Top half of a disinfection robot's casing; 20 a year. Datum: the joint to the lower half, at the body's middle; x sideways, y back, z up.
- Lower half: 300 wide, y −180 to 175, chamfered front corners. Its 8 mm tongue enters this half, 4 inside the skin. Top at z 314.
- Door on −x, from the front chamfer to y 155, up to z 310; hinge and catch at z 234.
- Mast plate from below, at (0,−20): fills a 140 × 160 opening; 2.9 mm screws at (±78,0/±65), (±35,±88) from its middle. Takes 6 N m.
- Air inlet, back, z 226: 96 × 76 filter outside, two M4 thumb screws at ±56. Inside, a fan hood comes down onto a 96 × 44 gasket at y 144 and must squeeze it.
- Camera in front, z 248; 22 mm stop button (92,260) and humidity sensor (80,190) in the back.
- Peroxide fog outside.

So many fittings in one thin shell, twenty times a year, point to printing: bosses, collar and frame come with the wall, and no mould has to be paid for. PETG is tough and bears the fog. The piece is printed standing on its flat top, so the roof needs no support.

- The wall is 4 mm thick, with 7 mm deep ribs at side and back. Beside the hinge it grows to 11 mm, which gives the screws depth.
- Round the mast opening runs a frame 10 mm thick in all. The plate's screw holes end 2.4 mm below the top, so they neither show nor let water in. The 6 N m loads the worst screw with only about 14 N, when it acts diagonally.
- A tapering collar leads from the inlet's slots to the hood. Its mouth leans by 20°, so the hood squeezes the gasket simply by coming down.
- Outside, a 5 mm rim holds the filter, and heat-set inserts take its thumb screws.
- The camera looks out through a 16.5 mm hole with a seat for a window.

The part in CadQuery (millimetres):

```python
"""Upper cabinet.

Heights count from the foot of the lower half, so the joint, the brief's datum, lies at z = 280.
The result is turned by 90 degrees about z for the printer's bed: its back looks toward -x.
"""

import math
import cadquery as cq

WIDTH, REAR, FRONT = 300, 175, -175
CHAMFER_X, CHAMFER_Y = 60, 45
NOSE_R, TAIL_R = 25, 6
CLEAR = {2: 2.4, 3: 3.4, 4: 4.5, 5: 5.5}
PILOT = {2.2: 1.8, 2.9: 2.5, 3: 2.4}  # for thread-forming screws in plastic
LUG_D = 13
INSERT_D, INSERT_L = 5, 8  # heat-set inserts M4
CABINET_H, WALL, TOP_R = 594, 4, 2.5
CROWN_AT, CROWN_FRONT, CROWN_R = 338, -181, 3700
SPLIT, LAP, LAP_PLAY, BED_TURN = 280, 8, 0.2, 90  # the shell is taller than the printer
RIB_T, RIB_H, SIDE_RIBS, BACK_RIBS = 3, 7, (-40, 60), (-110, 115)
OPENING_W, OPENING_D, OPENING_R, FRAME_W, FRAME_T = 140, 160, 6, 16, 10
CAMERA_AT, CAMERA_HOLE, CAMERA_SCREW = 528, 16.5, 12
CAMERA_Y = -164
WINDOW_Y = -174.5
WINDOW_D = 19
CAMERA_SEAT_Y = -175
INLET_AT, INLET_W, INLET_H, INLET_SLOTS = 506, 96, 76, 8  # air inlet in the back
FILTER_RIM = 5
FILTER_SCREW = 56
HUMIDITY_X, HUMIDITY_AT, HUMIDITY_SCREW, STOP_X, STOP_AT, STOP_D = 80, 470, 10, 92, 540, 22
DOOR_REAR = 155
DOOR_SEAM = 35
DOOR_GAP = 1
DOOR_TOP = CABINET_H - WALL
FITTINGS_AT = (162, 514)
HINGE_W = 24
HINGE_L = 22
HINGE_SCREWS = (8, 7)
HINGE_SEAT = 0.5
CATCH_Y = 163
CATCH_SCREW = 10
BACKING = 10
STOP_LAP = 4
LIP_T = 3
STILE_W = 30
STILE_T = 11
STRIP_GAP = 2
MOUTH_Y = 144
MOUTH_TILT = 20
MOUTH_FLANGE = (96, 44)
MOUTH_BORE = (78, 26)
MAST_Y = -20
PLATE_SCREWS = [(x, y) for x in (-78, 78) for y in (-65, 0, 65)] + [(x, y) for y in (-88, 88) for x in (-35, 35)]


def outline(inset=0, front=FRONT):
    """The body seen from above, so far inside its skin."""
    half = WIDTH / 2
    points = [
        (-half, REAR, 0),
        (-half, front + CHAMFER_Y, 0),
        (CHAMFER_X - half, front, 0),
        (half - CHAMFER_X, front, 0),
        (half, front + CHAMFER_Y, 0),
        (half, REAR, 0),
    ]
    plan = cq.Wire.makePolygon(points, close=True)
    if inset:
        plan = plan.offset2D(-inset, "intersection")[0]
    plan = plan.fillet2D(max(NOSE_R - inset, 3), [v for v in plan.Vertices() if v.Y < 0])
    return plan.fillet2D(max(TAIL_R - inset, 2), [v for v in plan.Vertices() if v.Y > 0])


def front_at(height):
    """The crowned front of the cabinet."""
    return CROWN_FRONT + (height - CROWN_AT) ** 2 / (2 * CROWN_R)


def skin(inset):
    sections = [outline(inset, front_at(z)).moved(cq.Location((0, 0, z))) for z in (0, CABINET_H / 2, CABINET_H)]
    return cq.Workplane(obj=cq.Solid.makeLoft(sections))


def slab(start, end):
    return cq.Workplane(origin=(0, 0, start)).box(2 * WIDTH, 2 * WIDTH, end - start, centered=(True, True, False))


def rounded(width, height, radius):
    return cq.Sketch().rect(width, height).vertices().fillet(radius)


def upright(y, z=0):
    """A workplane across the cabinet, looking forward."""
    return cq.Workplane("XZ", origin=(0, y, z))


ALONG_CHAMFER = cq.Vector(CHAMFER_X, -CHAMFER_Y, 0).normalized()
OFF_CHAMFER = cq.Vector(-CHAMFER_Y, -CHAMFER_X, 0).normalized()
SEAM = cq.Vector(-WIDTH / 2, front_at(FITTINGS_AT[0]) + CHAMFER_Y, 0) + ALONG_CHAMFER * DOOR_SEAM
HINGE_PLANE = cq.Plane(SEAM + OFF_CHAMFER * HINGE_SEAT + cq.Vector(0, 0, FITTINGS_AT[1]), ALONG_CHAMFER, OFF_CHAMFER)
CATCH_HOLES = [(0, -CATCH_SCREW), (0, CATCH_SCREW)]
MOUTH_ANGLE = math.radians(180 - MOUTH_TILT)
MOUTH = cq.Plane((0, MOUTH_Y, INLET_AT), (1, 0, 0), (0, math.cos(MOUTH_ANGLE), math.sin(MOUTH_ANGLE)))
FILTER_SCREWS = [(s * FILTER_SCREW, 0) for s in (-1, 1)]
HUMIDITY_SCREWS = [(HUMIDITY_X, HUMIDITY_AT + s * HUMIDITY_SCREW) for s in (-1, 1)]
CAMERA_SCREWS = [(s * CAMERA_SCREW, CAMERA_AT + CAMERA_SCREW) for s in (-1, 1)]


def doorway(gap, inside):
    """The door's part of the wall seen from above, larger by gap at both upright edges, and reaching in to x = inside."""
    edge, out, bend = SEAM + ALONG_CHAMFER * (gap - DOOR_GAP / 2), -WIDTH / 2 - 20, FRONT + CHAMFER_Y + 15
    near, far = edge - OFF_CHAMFER * 20, edge + OFF_CHAMFER * 20
    return [
        (far.x, far.y),
        (near.x, near.y),
        (near.x, bend),
        (inside, bend),
        (inside, DOOR_REAR + gap),
        (out, DOOR_REAR + gap),
        (out, far.y),
    ]


def stile():
    """The wall, thickened on both sides of the hinges' seam."""
    return (
        cq.Workplane(cq.Plane(SEAM + cq.Vector(0, 0, SPLIT), ALONG_CHAMFER, (0, 0, 1)))
        .rect(STILE_W, 4 * STILE_T)
        .extrude(CABINET_H - WALL + 1 - SPLIT)
        .intersect(skin(WALL - 1))
        .cut(skin(STILE_T))
    )


def cabinet_shell():
    side, inside = WIDTH / 2 - WALL, CABINET_H - WALL
    room = skin(WALL).cut(slab(inside, CABINET_H))
    shell = skin(0).faces(">Z").edges().fillet(TOP_R).cut(room).union(stile())

    # ribs and the door's rear jamb
    base, height = cq.Workplane(origin=(0, 0, SPLIT)), inside + 1 - SPLIT
    side_ribs = base.pushPoints([(side + (1 - RIB_H) / 2, y) for y in SIDE_RIBS]).rect(RIB_H + 1, RIB_T).extrude(height)
    shell = shell.union(side_ribs)
    base = cq.Workplane(origin=(0, 0, SPLIT))
    back_ribs = base.pushPoints([(x, REAR - WALL + (1 - RIB_H) / 2) for x in BACK_RIBS]).rect(RIB_T, RIB_H + 1).extrude(height)
    shell = shell.union(back_ribs)
    jamb = (
        cq.Workplane(origin=(-side - 1, DOOR_REAR - STOP_LAP, SPLIT))
        .rect(BACKING - WALL + 1, REAR - WALL + 1 - DOOR_REAR + STOP_LAP, centered=False)
        .extrude(height)
    )
    shell = shell.union(jamb)

    # lip behind the door's upper edge
    lip_front = FRONT + CHAMFER_Y + 20
    lip = cq.Workplane(origin=(-side - 1, lip_front, DOOR_TOP - STOP_LAP)).box(
        1 + STRIP_GAP + LIP_T, DOOR_REAR - lip_front, 2.5 * STOP_LAP, centered=(False, False, True)
    )
    shell = shell.union(lip)
    shell = shell.union(cq.Workplane(HINGE_PLANE).rect(HINGE_W + 2, HINGE_L + 2).extrude(-BACKING))

    door = (
        cq.Workplane(origin=(0, 0, SPLIT))
        .polyline(doorway(DOOR_GAP, STRIP_GAP - side))
        .close()
        .extrude(DOOR_TOP + 0.05 - SPLIT)
    )
    shell = shell.cut(door)
    hinge_holes = [(HINGE_SCREWS[0], s * HINGE_SCREWS[1]) for s in (-1, 1)]
    shell = shell.cut(cq.Workplane(HINGE_PLANE).pushPoints(hinge_holes).circle(PILOT[2.9] / 2).extrude(-BACKING))
    catch = cq.Workplane("YZ", origin=(-WIDTH / 2, CATCH_Y, FITTINGS_AT[1]))
    return shell.cut(catch.pushPoints(CATCH_HOLES).circle(PILOT[2.9] / 2).extrude(BACKING + 1))


def upper_half(whole):
    """What lies over the bond line; its ribs stop on the tongue."""
    tongue = skin(WALL - LAP_PLAY / 2).intersect(slab(SPLIT - 1, SPLIT + LAP))
    return whole.cut(slab(-1, SPLIT)).cut(tongue)


def inlet_collar():
    """Leads the air from the slots in the back wall to the fan's hood"""

    def duct(rim, mouth):
        return (
            upright(REAR - WALL + 1, INLET_AT)
            .rect(INLET_W + rim, INLET_H + rim)
            .copyWorkplane(cq.Workplane(MOUTH))
            .rect(*mouth)
            .loft()
        )

    return duct(4, MOUTH_FLANGE).cut(duct(-4, MOUTH_BORE))


inner_front = front_at(CAMERA_AT) + WALL / 2
shell = upper_half(cabinet_shell())

# the top opening and the frame under it
frame = (
    cq.Workplane(origin=(0, MAST_Y, CABINET_H - FRAME_T))
    .placeSketch(rounded(OPENING_W + 2 * FRAME_W, OPENING_D + 2 * FRAME_W, OPENING_R))
    .extrude(FRAME_T - 1)
)
opening = (
    cq.Workplane(origin=(0, MAST_Y, CABINET_H))
    .placeSketch(rounded(OPENING_W, OPENING_D, OPENING_R))
    .extrude(-FRAME_T)
)
plate_holes = (
    cq.Workplane(origin=(0, MAST_Y, CABINET_H - FRAME_T))
    .pushPoints(PLATE_SCREWS)
    .circle(PILOT[2.9] / 2)
    .extrude(FRAME_T - 2.4)
)
shell = shell.union(frame).cut(opening).cut(plate_holes)

# camera
shell = (
    shell.union(upright(CAMERA_Y).pushPoints(CAMERA_SCREWS).circle(3.2).extrude(CAMERA_Y - inner_front))
    .cut(upright(CAMERA_Y).pushPoints(CAMERA_SCREWS).circle(CLEAR[2] / 2).extrude(20))
    .cut(upright(CAMERA_SEAT_Y).pushPoints(CAMERA_SCREWS).circle(2.3).extrude(WALL))
    .cut(upright(WINDOW_Y, CAMERA_AT).circle(WINDOW_D / 2 + 0.2).extrude(-WALL))
    .cut(upright(WINDOW_Y, CAMERA_AT).circle(CAMERA_HOLE / 2).extrude(WALL))
)
shell = shell.union(inlet_collar())

# rim and bosses for the filter
rim = (
    upright(REAR + FILTER_RIM, INLET_AT)
    .placeSketch(rounded(INLET_W + 6, INLET_H + 6, 4).reset().rect(INLET_W + 1, INLET_H + 1, mode="s"))
    .extrude(FILTER_RIM + 1)
)
filter_bosses = upright(REAR + FILTER_RIM, INLET_AT).pushPoints(FILTER_SCREWS).circle(LUG_D / 2).extrude(FILTER_RIM + 1)
shell = shell.union(rim).union(filter_bosses)

# bosses behind the filter's inserts, and for the humidity sensor
insert_bosses = upright(REAR - WALL + 1, INLET_AT).pushPoints(FILTER_SCREWS).circle(LUG_D / 2 - 1).extrude(FILTER_RIM + 1)
humidity_boss = (
    cq.Workplane("XZ", origin=(HUMIDITY_X, REAR - WALL + 1, HUMIDITY_AT))
    .placeSketch(rounded(23, 30, 3))
    .extrude(FILTER_RIM + 1)
)
shell = shell.union(insert_bosses).union(humidity_boss)
shell = shell.cut(
    upright(REAR + FILTER_RIM, INLET_AT).pushPoints(FILTER_SCREWS).circle(INSERT_D / 2).extrude(INSERT_L + 2)
)
humidity_face = REAR - WALL - FILTER_RIM
shell = shell.cut(
    upright(humidity_face).pushPoints(HUMIDITY_SCREWS).circle(PILOT[2.9] / 2).extrude(-FILTER_RIM - 1.5)
)
# the sensor looks out into the room
shell = shell.cut(
    cq.Workplane("XZ", origin=(HUMIDITY_X, humidity_face, HUMIDITY_AT)).rect(17, 13).extrude(-FILTER_RIM - WALL)
)

# air inlet and stop button
slots = upright(REAR - WALL, INLET_AT).rarray(11, 1, INLET_SLOTS, 1).slot2D(INLET_H - 10, 6, 90).extrude(-WALL - 1)
stop = upright(REAR - WALL).pushPoints([(STOP_X, STOP_AT)]).circle(STOP_D / 2 + 0.25).extrude(-WALL - 1)
shell = shell.cut(slots).cut(stop)

# The cabinet's halves are deeper than wide, and lie across the printer's bed.
result = shell.rotate((0, 0, 0), (0, 0, 1), BED_TURN)
```
